A stage robot is dragged off by a flat strap. The strap's eye must be held level with the robot's top plate, above the front bumper.

Datum: the hole in the bumper's upper flange. The flange is 3 mm thick and 25 mm deep, with the hole on its middle.

- The strap is 2 mm thick with an 8.4 mm eye, 18 mm across outside. Its underside lies 23 mm above the flange.
- The strap must be free to turn, yet not lift off. A 12 mm washer lies over it.
- One M4 screw runs down through everything to a nut under the flange.
- The edge of a sloping plate passes 12.9 mm from the axis.
- The pull is 150 N, level and forward, at the strap.
- One a year, used indoors among knocks.

The pull tries to tip the post, so its foot wants to be wide. At 18 mm across it stays on the flange, clears the plate's edge by over 3 mm and matches the strap's eye.

With the strap 24 mm up, 150 N makes 3.6 N m. The foot's edge is 8.5 mm from the axis after its chamfer, so the screw pulls with 3600 / 8.5 = 424 N, or about 48 MPa in an M4.

The body is 23 mm high. On top an 8 mm spigot stands 1.7 mm, just less than the strap's 2 mm. The washer seats on the spigot and only nips the strap, which can still turn.

It is turned from acetal rod, which is light and lets the strap slide, with a 4.5 mm hole right through.

The model, in FreeCAD:

```python
"""Tow post."""

import FreeCAD as App
import Part
from FreeCAD import Vector

LEAD_IN = 0.5  # chamfer on both ends of the body; the spigot has none
M4_CLEAR = 4.5
FRAME_Z = 12
RAIL_H = 70
FRAME_TOP = FRAME_Z + RAIL_H
BUMPER_H = 50
BUMPER_Z = 21
BUMPER_TOP = BUMPER_Z + BUMPER_H
TOP_T = 2
STANDOFF_H = 10
TOP_Z = FRAME_TOP + STANDOFF_H
POST_D = 18
POST_H = TOP_Z + TOP_T - BUMPER_TOP
POST_SPIGOT_D = 8
POST_SPIGOT_H = 1.7

post = Part.makeCylinder(POST_D / 2, POST_H)
post = post.makeChamfer(LEAD_IN, [e for e in post.Edges if isinstance(e.Curve, Part.Circle)])
spigot = Part.makeCylinder(POST_SPIGOT_D / 2, POST_SPIGOT_H, Vector(0, 0, POST_H))
hole = Part.makeCylinder(M4_CLEAR / 2, POST_H + POST_SPIGOT_H + 2, Vector(0, 0, -1))
post = post.fuse(spigot).cut(hole).removeSplitter()

result = post
Part.show(result)
```
